A toy's camera lift has a slip clutch, so that a hand can push the raised camera down. This gear is the clutch's driving half. z = 0 is the face of the driven half, which is acetal.

1. It runs on a 3.4 mm sleeve of the driven half, and must turn freely when slipping.
2. The driven half has six radial ridges on its face: 0.4 mm high, 45° flanks, 0.3 mm wide at the crest, reaching out to a radius of 2.9 mm. The gear rides over them.
3. A 10-tooth pinion, module 0.4, 20°, shifted by 0.3, drives it at 4:1 from 10.1 mm away. The pinion spans z = -1.5 to 2.7.
4. A spring, 6.4 mm across, 4.8 mm free and 0.52 N/mm, pushes it from a collar at z = 5.2. The force must be 0.93 N on top of the ridges.
5. Torque is up to 5 mN m, greased.
6. 100,000 a year.

The ratio of 4:1 gives 40 teeth, 16.8 mm across the tips. The spring sets the thickness. 0.93 N needs 1.8 mm of squeeze, so the spring is 3.0 mm long when the gear is 0.4 mm up on the ridges. From the collar at 5.2 mm that leaves 5.2 - 3.0 - 0.4 = 1.8 mm for the gear. Lifted, it reaches z = 2.2 and is still fully on the pinion.

Its face has six grooves to match the ridges, 0.03 mm deeper, so the flanks carry the torque and the faces meet flat. The back is plain for the spring. The bore is 3.5 mm, 0.1 mm over the sleeve, with a lead-in on the grooved side.

Injection moulded acetal suits the sliding and the teeth, which see only 5 mN m / 8 mm = 0.6 N. Teeth and grooves come from one mould insert, so they stay true to each other.

The part in FreeCAD (millimetres):

```python
"""Clutch gear."""

import math
import FreeCAD as App
import Part
from FreeCAD import Vector

PLAY = 0.1
LEAD = 0.3  # the lead-in of the bore
MODULE, PRESSURE, BACKLASH, ROOT_R = 0.4, 20, 0.1, 0.13
CLUTCH_WHEEL = 40
CLUTCH_Z = (-4.2, -1.0, 0, 1.8, 5.2, 6.2)  # where the driven half's own pinion, its flange, this gear, the spring and the collar start, and the end
SLEEVE_D = 3.4
DOGS = 6
DOG_H = 0.4
LIFT_DOGS = (1.0, 2.9, 45)


def bore(z, d, length):
    """A plain hole with a lead-in where it starts."""
    r = d / 2
    lead = Part.makeCone(r + LEAD, r, LEAD, Vector(0, 0, z))
    return lead.fuse(Part.makeCylinder(r, length - LEAD, Vector(0, 0, z + LEAD)))


def polar(r, angle, z):
    return Vector(r * math.cos(math.radians(angle)), r * math.sin(math.radians(angle)), z)


def teeth(count, z):
    """Involute teeth with rounded roots, as lines and arcs; the first is centred on +x."""
    alpha = math.radians(PRESSURE)
    pitch = MODULE * count / 2
    base, root, tip = pitch * math.cos(alpha), pitch - MODULE * 1.25, pitch + MODULE
    involute = lambda a: math.tan(a) - a
    half = lambda r: math.degrees(math.pi / 2 / count - BACKLASH / (4 * pitch) + involute(alpha) - involute(math.acos(base / r)))
    neck, sag = root + ROOT_R, 1 - math.sqrt(0.5)
    flank = [(root + ROOT_R * up, half(neck) + math.degrees(ROOT_R * out / root)) for up, out in ((0, 1), (sag, sag), (1, 0))]
    flank += [(r, half(r)) for r in ((neck + tip) / 2, tip)]
    flanks = [[[polar(r, 360 * k / count + side * angle, z) for r, angle in flank] for side in (-1, 1)] for k in range(count)]
    edges = []
    for k, (low, high) in enumerate(flanks):
        following = flanks[(k + 1) % count][0]
        edges += [
            Part.Arc(low[0], low[1], low[2]).toShape(),
            Part.Arc(low[2], low[3], low[4]).toShape(),
            Part.LineSegment(low[4], high[4]).toShape(),
            Part.Arc(high[4], high[3], high[2]).toShape(),
            Part.Arc(high[2], high[1], high[0]).toShape(),
            Part.LineSegment(high[0], following[0]).toShape(),
        ]
    return Part.Face(Part.Wire(edges))


def toothed(count, z0, z1):
    return teeth(count, z0).extrude(Vector(0, 0, z1 - z0))


def dogs(size, more=0.0):
    """Radial ridges with ramps for flanks, which ride out of their grooves under too much torque; with `more`, those grooves."""
    inner, outer, ramp = size
    x0, x1 = inner - 3 * more, outer + 3 * more
    half = lambda z: 0.15 + (DOG_H + more - z) / math.tan(math.radians(ramp))
    points = [Vector(x0, side * half(z), z) for side, z in ((-1, -more), (1, -more), (1, DOG_H + more), (-1, DOG_H + more))]
    ridge = Part.Face(Part.makePolygon(points + points[:1])).extrude(Vector(x1 - x0, 0, 0))
    return [ridge.rotated(Vector(0, 0, 0), Vector(0, 0, 1), 360 * k / DOGS) for k in range(DOGS)]


gear = toothed(CLUTCH_WHEEL, *CLUTCH_Z[2:4])
gear = gear.cut([bore(CLUTCH_Z[2], SLEEVE_D + PLAY, 4), *dogs(LIFT_DOGS, 0.03)])

result = gear
Part.show(result)
```
